- Carries a gimbal camera's roll motor and swings with it about the pitch axis.
- Datum: crossing of yaw and pitch axes; x forward, y left, z up; mm.
- Pitch motor: rotor face at y = 10.5, M1.6 threads at x = ±4.5. The screws into it are driven from the right, along y at x = ±4.5.
- Right pivot: bearing, 3 bore, y = -22.6 to -19.6, with a shoulder screw 3 x 4 and M2 x 3 thread.
- Roll motor: 14 across, rear face at x = -10.2, centred on y = -4, M1.6 threads 4.5 either side.
- Outer yoke: a ledge at z = 3.7, x ±4.2, y = -19.6 to -17.8. Stop pitch on it beyond -90 and +30 degrees.
- Camera: two lugs circle the roll axis at radius 7.4 to 8.6, reaching back to x = -7.6. They need a stop at the right.
- Load: 5 N in a hard landing. 300,000 a year.

The two pivots and the roll motor must keep their places in one stiff piece, with stops for two axes on it. Die casting in A380 gives all that in one shot, and leaves the holes and one thread to cut.

It is a stirrup with 1.3 mm walls, 7 mm high, that widens to 14 mm discs behind the two motors. On the right a 4.4 mm boss reaches y = -19.2. The shoulder screw seats on it, in 3.2 mm of M2 thread, and its 4 mm shoulder leaves the bearing free to slide.

Beside the boss hangs a stop quadrant, 6.4 mm in radius and 2 mm thick. It meets the yoke's ledge at about +59 and -104 degrees. A web on the back wall reaches x = -6.5, where the camera's lugs run into it.

The right cheek would hide the pitch motor's screws. A 3.5 mm hole lets the driver through to the rear one, and a notch in the quadrant to the front one.

The model, in build123d:

```python
"""Pitch frame. A stirrup between the pitch motor and the pivot screw, which carries the roll motor behind the axis."""

from math import atan2, cos, radians, tan
from build123d import *

DRAFT = 1
PLAY = 0.2
SHUT_OFF = 3
SIDES = (1, -1)
SMALL_CLEAR = 1.8
GIMBAL_MOTOR_D, GIMBAL_MOTOR_HIGH, GIMBAL_BOLT = 14, 7, 4.5
YOKE_LEFT = 17.5
YOKE_RIGHT = -19.6
CAST = 1.3
ACCESS_D = 3.5
LEFT_CHEEK, RIGHT_CHEEK, PIVOT_SEAT = YOKE_LEFT - GIMBAL_MOTOR_HIGH, -17.3, -19.2  # outer faces of the pitch frame
LENS_Y, CAMERA_BACK = -4, -3.2  # the camera balances the pitch motor about the yaw axis, and the roll motor about the pitch axis
ROLL_SEAT = CAMERA_BACK - GIMBAL_MOTOR_HIGH
PITCH_QUADRANT = (6.4, 2.6, 2)
ROLL_WEB = 3.7


def rect(x0, x1, y0, y1):
    return [(x0, y0), (x1, y0), (x1, y1), (x0, y1)]


def rim(points, z=0, r=0, inset=0):
    """A closed outline at height z with corners of radius r, moved inward by inset."""
    corners = [Vector(x, y, z) for x, y in points]
    if sum(a.cross(b).Z for a, b in zip(corners, corners[1:] + corners[:1])) < 0:
        corners.reverse()
    arcs = []
    for k, p in enumerate(corners):
        a, b = (p - corners[k - 1]).normalized(), (corners[(k + 1) % len(corners)] - p).normalized()
        turn = atan2(a.cross(b).Z, a.dot(b))
        inward = Vector(0, 0, 1).cross(a + b).normalized()
        p = p + inward * (inset / cos(turn / 2))
        way = 1 if turn > 0 else -1
        radius = max(r - way * inset, 0.2) if r else 0
        run = radius * abs(tan(turn / 2))
        arcs.append((p - a * run, p + inward * (way * radius * (1 / cos(turn / 2) - 1)), p + b * run))
    edges = []
    for k, arc in enumerate(arcs):
        edges += [Edge.make_line(arcs[k - 1][2], arc[0])] + ([Edge.make_three_point_arc(*arc)] if r else [])
    return Wire(edges)


def stack(*rims):
    return Solid.make_loft(list(rims), ruled=True)


def prism(points, z0, z1, r=0, draft=DRAFT, inset=0):
    """An outline drawn from z0 to z1, narrowing by the draft."""
    if not draft:
        return Solid.extrude(Face(rim(points, z0, r, inset)), (0, 0, z1 - z0))
    low, high = rim(points, z0, r, inset), rim(points, z1, r, inset + abs(z1 - z0) * tan(radians(draft)))
    if r:
        return stack(low, high)
    walls = [Face(Wire.make_polygon([a @ 0, a @ 1, b @ 1, b @ 0])) for a, b in zip(low.edges(), high.edges())]
    return Solid(Shell([Face(low), *walls, Face(high)]))


def slab(x0, x1, y0, y1, z0, z1):
    return prism(rect(x0, x1, y0, y1), z0, z1, draft=0)


def rod(start, way, d, long, draft=0):
    plane = Plane(start, z_dir=way)
    return Solid.make_cone(d / 2, d / 2 - long * tan(radians(draft)), long, plane) if draft else Solid.make_cylinder(d / 2, long, plane)


CUT, KEEP = Mode.SUBTRACT, Mode.INTERSECT


def quadrant_notch():
    """Lets the driver past the stop quadrant to the pitch motor's front screw."""
    radius, neck, _ = PITCH_QUADRANT
    return prism(rect(neck + 0.1, radius + 1, YOKE_RIGHT, RIGHT_CHEEK + CAST), 0, -ACCESS_D / 2, draft=SHUT_OFF)


r, back = GIMBAL_MOTOR_D / 2, ROLL_SEAT - CAST
(radius, neck, thick), face = PITCH_QUADRANT, PIVOT_SEAT + PLAY
plan = [(r + 1, LEFT_CHEEK), (back + 1.5, LEFT_CHEEK), (back, LEFT_CHEEK - 1.5), (back, RIGHT_CHEEK + 3), (back + 3, RIGHT_CHEEK), (r + 1, RIGHT_CHEEK), (r + 1, RIGHT_CHEEK + CAST),
        (ROLL_SEAT + 2.3, RIGHT_CHEEK + CAST), (ROLL_SEAT, RIGHT_CHEEK + CAST + 2.3), (ROLL_SEAT, LEFT_CHEEK - CAST - 0.8), (ROLL_SEAT + 0.8, LEFT_CHEEK - CAST), (r + 1, LEFT_CHEEK - CAST)]
with BuildPart() as part:
    add([slab(back, 0, RIGHT_CHEEK, LEFT_CHEEK, -3.5, 3.5), rod((back, LENS_Y, 0), (1, 0, 0), 2 * r, CAST)])
    add([rod((0, LEFT_CHEEK, 0), (0, -1, 0), 2 * r, CAST), rod((-0.8, RIGHT_CHEEK, 0), (0, 1, 0), 7, CAST)])
    add(prism(plan, 0, r + 1, draft=0.55) + prism(plan, 0, -r - 1, draft=0.55), mode=KEEP)
    add(rod((0, PIVOT_SEAT, 0), (0, 1, 0), 4.4, RIGHT_CHEEK + CAST / 2 - PIVOT_SEAT))
    add((prism(rect(-neck, radius, face, face + thick), 0, -radius - 1) & rod((0, face, 0), (0, 1, 0), 2 * radius, thick)) - quadrant_notch())
    add([prism(rect(ROLL_SEAT - 0.5, ROLL_SEAT + ROLL_WEB, LENS_Y - r - 3, LENS_Y - r - 2 * PLAY), 0, side * CAST / 2, draft=3) for side in SIDES])  # stops the roll
    add([rod((side * GIMBAL_BOLT, LEFT_CHEEK, 0), (0, -1, 0), SMALL_CLEAR, CAST) for side in SIDES], mode=CUT)
    add([rod((back, LENS_Y + side * GIMBAL_BOLT, 0), (1, 0, 0), SMALL_CLEAR, CAST) for side in SIDES], mode=CUT)
    add(rod((0, PIVOT_SEAT, 0), (0, 1, 0), 2, 4), mode=CUT)
    add(rod((-GIMBAL_BOLT, RIGHT_CHEEK, 0), (0, 1, 0), ACCESS_D, CAST), mode=CUT)  # lets the driver through to the pitch motor's rear screw

result = part.part
```
